- Closes the lower end of a lamp's square tube, guards the flex there and holds its cord grip.
- Datum: the tube's cut end and its axis.
- Tube: 20 mm square outside with R3 corners, bore 16 mm nominal with R1 corners. The bore is raw and has a weld bead along one face.
- Flex: three twisted cores, 5.9 mm across together.
- Cord grip: M10 x 1 male thread 6 mm long, cap 13 mm across and 14 mm high, inside the tube above this part.
- An M5 screw enters through the tube's back wall, 10.75 mm above its end, and reaches to 4.5 mm from the axis. Its nut, 8 mm across flats and 2.5 mm thick, lies against the wall's inside and must be kept from turning.
- Load: a 60 N pull on the flex.
- Indoors, 230 V; 100 a year, no mould.

The flex must not touch cut steel, so the bush is plastic. At this number it is milled from acetal.

- The spigot is 15.3 mm square with R2 corners, which leaves 0.35 mm a side in the nominal bore. A flute 0.8 mm deep in each face clears the weld bead whichever way the tube is turned.
- A 1 mm lip covers the tube's edge. The 6.5 mm bore flares to 8.5 mm at its mouth, where the flex bends.
- The top is tapped M10 x 1, 8 mm deep, for the cord grip.
- A pocket of 9.6 x 8.2 mm in the back holds the nut by its flats. With the screw tight, the nut also keeps the bush in the tube against the 60 N.

The pocket's floor is 4 mm from the axis, to clear the screw's tip by 0.5 mm. That leaves only 0.75 mm of wall to the bore, so the screw must not be longer.

The model, in CadQuery:

```python
"""Flex bush. Guards the flex at the tube's end and carries the cord grip; the stop screw's nut keeps it in."""

import cadquery as cq

STEM, STEM_R = 20, 3
STEM_WALL = 2
STEM_FOOT = 264
RAISE = 15
BORE = STEM - 2 * STEM_WALL
SPIGOT, SPIGOT_R, SPIGOT_LEAD = BORE - 0.7, 2, 1  # the bush slips into the smallest bore that such tube has
FLUTE_D, FLUTE_DEPTH = 10, 0.8  # in each face of the spigot, for the tube's weld bead
BUSH_LIP, BUSH_L, BUSH_TAP, BUSH_BORE, BUSH_FLARE = 1, 27, 8, 6.5, 1
POCKET_W, POCKET_H, POCKET_R, POCKET_FLOOR = 9.6, 8.2, 2, 4  # holds the stop screw's nut in the bush
TUBE_Z = STEM_FOOT + BUSH_LIP
SCREW = (5, 6, 8.5, 5, 4)
COLLAR_H = 38
LOWER_Z = 314
STOP_Z = LOWER_Z - COLLAR_H / 2 - RAISE - SCREW[2] / 2  # the M5 stop screw's axis, 10.75 above the tube's end at TUBE_Z
THREAD_D = 10
PITCH = 1
TAP_CLEAR = 1.5 * PITCH  # drilled under a blind thread

bush = (
    cq.Workplane("XY")
    .rect(SPIGOT, SPIGOT)
    .extrude(BUSH_L)
    .edges("|Z")
    .fillet(SPIGOT_R)
    .faces(">Z")
    .edges()
    .chamfer(SPIGOT_LEAD)
)
flutes = (
    cq.Workplane("XY")
    .polarArray((SPIGOT + FLUTE_D) / 2 - FLUTE_DEPTH, 0, 360, 4)
    .circle(FLUTE_D / 2)
    .extrude(BUSH_L)
)
lip = cq.Workplane("XY").rect(STEM, STEM).extrude(-BUSH_LIP).edges("|Z").fillet(STEM_R)
bush = bush.cut(flutes).union(lip)

bush = (
    bush.faces(">Z")
    .workplane()
    .cboreHole(BUSH_BORE, THREAD_D - PITCH, BUSH_TAP + TAP_CLEAR)
    .faces(">Z")
    .workplane()
    .hole(THREAD_D, BUSH_TAP)
    .faces("<Z")
    .workplane()
    .cskHole(BUSH_BORE, BUSH_BORE + 2 * BUSH_FLARE, 90)
)

pocket = (
    cq.Workplane("XZ", origin=(0, POCKET_FLOOR, STOP_Z - TUBE_Z))
    .rect(POCKET_W, POCKET_H)
    .extrude(-SPIGOT / 2)
    .edges("|Y")
    .fillet(POCKET_R)
)

result = bush.cut(pocket)
```
